A cable tube runs through the middle of a robot joint and turns with its output, at up to 180°/s. Its far end needs steadying where it passes through the encoder board, and the same part must centre the board on the tube, because the board's magnetic read heads depend on it.

Heights are from the board's lower face. The board is FR4, 1.6 thick, with a Ø23.8 hole. The tube's aluminium journal is Ø21.75 and runs from -0.7, where a Ø22 shoulder begins, up to 2.9, where a magnetic ring sits on the tube. One read head stands 0.9 high on the board's upper face, the other is under the board. The side load is only the cable's push, a few newtons. There is no lubrication, and nothing magnetic may go near the ring. 3,000 a year, please.

This is a slow, lightly loaded dry bearing: 30 rpm on Ø21.75 is 0.034 m/s. Phenolic laminate runs dry on aluminium, is not magnetic and bonds well to the board. Turning from laminate tube gives bore and outside in one setting, so they are concentric, which is what centres the read heads.

The bore is Ø21.8, 0.05 mm over the journal. The body is Ø23.75, which leaves 0.05 mm in the board's hole for adhesive. A Ø25.8 rim rests on the board's upper face and sets the height.

The rim is 0.9 thick, level with the upper read head, so the turning ring clears both by the same 0.4 mm. At the other end the body stops at -0.3, also 0.4 mm from the tube's shoulder. The whole bush is 2.8 mm long.

The model, in OpenSCAD:

```openscad
// Large tube bush, drawn in its place in the joint: the encoder board's lower face is at z = 25.7.

$fn = 96;

BOND_GAP = 0.025;  // on the radius
LEDGE_Z = 9.2;
PLATE_T = 1.5;
BOARD_T = 1.6;
FIRST_POST = 15;
BOARD_Z = LEDGE_Z + PLATE_T + FIRST_POST;
READ_HEAD_H = 0.9;
JOURNAL_STEP = 0.1;
JOURNAL_Z = BOARD_Z - 0.7;
STEADY_WALL = 1;

tube = 11;  // radius
chamfer = 0.3;

module steady_profile() {
    bore = tube - JOURNAL_STEP;
    low = JOURNAL_Z + 0.4;
    seat = BOARD_Z + BOARD_T;
    body = bore + STEADY_WALL - BOND_GAP;
    rim = bore + 2 * STEADY_WALL;
    top = seat + READ_HEAD_H;

    polygon([
        [bore, low + chamfer],
        [bore + chamfer, low],
        [body - chamfer, low],
        [body, low + chamfer],
        [body, seat],
        [rim, seat],
        [rim, top],
        [bore, top]
    ]);
}

rotate_extrude() steady_profile();
```
